- Seals the joint between the plastic floor of an outdoor robot and the neck that hangs a brush drive beneath it.
- Datum: the brush axis (mm).
- Floor above: 3 thick, with a 45 hole in the middle and four 9 holes on a 66 circle, at 45° to the axes.
- Neck below: flat top, 98 in outside diameter. An O-ring groove, open upward, lies round the centre and reaches out to 48.
- Through the middle: a fixed drive barrel, 44 in diameter.
- Through the four holes: metal bushes, 8 in diameter, which carry the screws' load and hold floor and neck 2 apart.
- Thrown water, wet leaves and grit from the brush below.
- 200 a year, two to a robot.

Since the bushes fix the gap at 2 mm, the gasket only has to fill it without straining the floor. A ring of closed-cell EPDM sponge, cut from 3 mm sheet, is squeezed by a third and follows a formed floor that isn't flat.

Its bore is 44 mm, the barrel's own diameter. It therefore covers the open groove and keeps the O-ring in it, which the floor, 2 mm higher, would not do alone.

The four holes are 7.5 mm, half a millimetre under the bushes, so the foam closes round each one and no water creeps up outside it. Inside the bush, along the screw, the foam can't help: there a sealing ring under the screw's head keeps the water out.

The outside is 86 mm. That leaves 6.25 mm of foam beyond the bush holes and 7.25 mm inside them, and keeps the edge 6 mm back from the neck's rim.

CAD program (FreeCAD, mm):

```python
"""Neck gasket."""

import math
import FreeCAD as App
import Part
from FreeCAD import Vector

GASKET_T = 3
GASKET_GRIP = 0.5
NECK_BUSH_D = 8
BRUSH_UNIT = dict(barrel=44, mount_pcd=66)
COLLAR_D = 84


def rod(d, low, high, at=(0, 0)):
    x, y = at
    return Part.makeCylinder(d / 2, high - low, Vector(x, y, low))


def around(pcd, count, start=0.0):
    return [(pcd / 2 * math.cos(a), pcd / 2 * math.sin(a)) for a in (math.radians(start + 360 * k / count) for k in range(count))]


gasket = rod(COLLAR_D + 2, 0, GASKET_T)
gasket = gasket.cut(rod(BRUSH_UNIT["barrel"], 0, GASKET_T))
for at in around(BRUSH_UNIT["mount_pcd"], 4, 45):
    gasket = gasket.cut(rod(NECK_BUSH_D - GASKET_GRIP, 0, GASKET_T, at))

result = gasket
Part.show(result)
```
